A welding robot's hose is clamped beside its cast base, and this bracket carries the clamp. The base offers a flat upright wall with two M8 threads, level and 28 mm apart; measured from the point midway between them, the clamp's two M6 screws enter the bracket at 93 mm rearward, 35 out from the wall and 75 up, and at 62 rearward, 74 out and 28 up, both horizontal and at 38° to the wall, coming from the hose's side. The hose's centre lies 118 rearward, 81 out and 47 up, and may be pulled there with 200 N in any direction, in a shop with weld spatter; 300 brackets are needed a year.

Two upright faces at an odd angle call for one folded strip, so the bracket is laser cut from 5 mm mild steel, bent once through 128° and powder coated. The inside radius is 5, one thickness. One leg lies on the wall with two 9 mm holes. From there a strip 40 high runs rearward to the fold, and the arm comes back outward and rises to take in both clamp screws.

The strip is the weak section. A level pull of 200 N, 120 mm away, gives 24 N m, and 24 000 / (40 x 5² / 6) = 144 MPa, under the steel's 235. The M6 threads are cut straight through the sheet. That gives five turns each and needs no nuts behind the arm, where the wall is close.

The model, in CadQuery:

```python
"""Guide bracket, in the robot base's coordinates: the point midway between the M8 threads lies at (-286, -105, 150), rearward is -X, out from the wall is -Y, and up is +Z."""

import math
import cadquery as cq

CLEARANCE = {3: 3.4, 4: 4.5, 5: 5.5, 6: 6.6, 8: 9, 10: 11, 12: 13.5, 16: 17.5}  # ISO 273 medium


def polar(radius, angle):
    return radius * math.cos(math.radians(angle)), radius * math.sin(math.radians(angle))


BOX_W = 210
GUIDE_BOLTS = [(x, 150) for x in (-300, -272)]  # M8, as x and z
GUIDE_AT, GUIDE_TURN, GUIDE_TILT = (-404, -186, 197), 38, 43  # its middle, the way from there to its bracket, and its lean
HOSE_CLAMP = (
    cq.Location(GUIDE_AT)
    * cq.Location((0, 0, 0), (0, 0, 1), GUIDE_TURN)
    * cq.Location((0, 0, 0), (1, 0, 0), GUIDE_TILT)
)  # z up the hose, x toward the bracket
HOSE_CLAMP_REACH = 48
HOSE_CLAMP_BOLTS = [(HOSE_CLAMP_REACH, y, 6) for y in (-34, 34)]
HOSE_CLAMP_THREAD = 6  # drawn plain, at its major diameter


def outline(corners):
    """A polygon through (u, v), rounded where a corner has a third number."""
    points = [c[:2] for c in corners]
    sketch = cq.Sketch().polygon([*points, points[0]])
    for corner in corners:
        if len(corner) > 2:
            nearest = cq.selectors.NearestToPointSelector((*corner[:2], 0))
            sketch = sketch.vertices(nearest).fillet(corner[2]).reset()
    return sketch


GUIDE_X, GUIDE_T = (-316, -256), 5
GUIDE_STRIP = (152, 192)  # lower and upper edge of the strip at its fold
FOLD_Y = -BOX_W / 2 - 2 * GUIDE_T
FOLD_X = GUIDE_AT[0] + (HOSE_CLAMP_REACH + 2 * GUIDE_T - polar(FOLD_Y - GUIDE_AT[1], GUIDE_TURN)[1]) / polar(1, GUIDE_TURN)[0]

out_x, out_y = polar(1, GUIDE_TURN + 180)
GUIDE_ARM = cq.Plane(
    origin=(FOLD_X + 2 * GUIDE_T * out_x, FOLD_Y + 2 * GUIDE_T * out_y, 0),
    xDir=(-out_y, out_x, 0),
    normal=(out_x, out_y, 0),
)  # the arm's outside, from the end of the fold
GUIDE_ARM_HOLES = [
    GUIDE_ARM.toLocalCoords(cq.Vector(*(HOSE_CLAMP * cq.Location(p)).toTuple()[0])).toTuple()[:2]
    for p in HOSE_CLAMP_BOLTS
]

t, (x0, x1), (low, top) = GUIDE_T, GUIDE_X, GUIDE_STRIP

# The leg on the base and the arm, each as a sketch whose second coordinate is the height
leg_outline = outline([(x0, 136, 6), (x1, 136, 6), (x1, top, 6), (FOLD_X, top), (FOLD_X, low), (x0, low, 6)])
arm_outline = outline([(0, low), (24, low, 20), (92, 166, 10), (92, 188, 10), (34, 240, 10), (12, 234, 10), (12, top, 4), (0, top)])

leg = (
    cq.Workplane("XZ", origin=(0, -BOX_W / 2, 0))
    .placeSketch(leg_outline)
    .extrude(t)
    .pushPoints(GUIDE_BOLTS)
    .circle(CLEARANCE[8] / 2)
    .cutBlind(t)
)

fold = (
    cq.Workplane("YZ", origin=(FOLD_X, FOLD_Y, 0))
    .moveTo(t, low)
    .rect(t, top - low, centered=False)
    .revolve(90 + GUIDE_TURN, (0, 0), (0, 1))
)

arm = (
    cq.Workplane(GUIDE_ARM)
    .placeSketch(arm_outline)
    .extrude(-t)
    .pushPoints(GUIDE_ARM_HOLES)
    .circle(HOSE_CLAMP_THREAD / 2)
    .cutBlind(-t)
)

result = leg.union(fold).union(arm)
```
